- Stiffens the lower front edge of a wide aluminium hood and takes its handle.
- Datum: outer face of the hood's skin, x = 0 to the rear; middle of the hood, y = 0; lower edge of the skin, z = 0.
- The skin is 2 mm thick. Two ribs close the sides, with inner faces at y = ±695. Skin and ribs are aluminium sheet.
- Handle outside, with M6 threads 12 deep at y = ±150, z = 15. The screws come from behind.
- The closed hood rests on two rubber buffers under the bar at y = ±650, z = 0.
- An 8 mm pad for a safety magnet is welded behind it; the pad's rear face is at x = 40.
- Hand force 50 N; take 100 N.
- Painted with the hood; 12 a year.

Between the ribs the 2 mm skin would bow whenever someone pulls the handle. A closed section is the lightest cure, and the magnet pad leaves exactly 30 mm behind the skin. So I use 30 x 30 x 3 square tube in 6063, which welds to the aluminium skin, and saw it to 1390 mm to fit between the ribs.

With 100 N in the middle and no help from the skin, it bends about 2 mm at 14 MPa. That is soft enough to feel but harmless, and the welded skin stiffens it.

Its flat underside lies level with the skin's edge and lands on the buffers.

The two handle holes are 6.6 mm through both walls. M6 x 40 screws pass 30 mm of tube and 2 mm of skin, and hold 8 mm deep in the handle, so the tube needs no threads.

The model, in CadQuery:

```python
"""Hood front bar.

The origin is the middle of the bar, which lies at x = 17, y = 0, z = 15 from the hood's datum.
"""

import cadquery as cq

CLEAR = {2: 2.4, 2.5: 2.9, 3: 3.4, 4: 4.5, 5: 5.5, 6: 6.6, 8: 9, 16: 20}

POST = 30
HOOD_BAR_WALL = 3
RIB_Y = 699
RIB_T = 8
HOOD_GRIP_Y = (-150, 150)
TUBE_CORNER = 1.5  # outer radius of hollow sections, in walls


def tube(x, y, z, wall):
    """A hollow section along y."""
    outside = cq.Workplane("XY").box(x, y, z).edges("|Y").fillet(TUBE_CORNER * wall)
    inside = cq.Workplane("XY").box(x - 2 * wall, y, z - 2 * wall).edges("|Y").fillet(wall / 2)
    return outside.cut(inside)


def screw_holes(m, points, depth):
    """Clearance holes for screws of size m."""
    return (
        cq.Workplane("YZ", origin=(-POST / 2, 0, 0))
        .pushPoints(points)
        .circle(CLEAR[m] / 2)
        .extrude(depth)
    )


result = tube(POST, 2 * RIB_Y - RIB_T, POST, HOOD_BAR_WALL).cut(
    screw_holes(6, [(y, 0) for y in HOOD_GRIP_Y], POST)
)
```
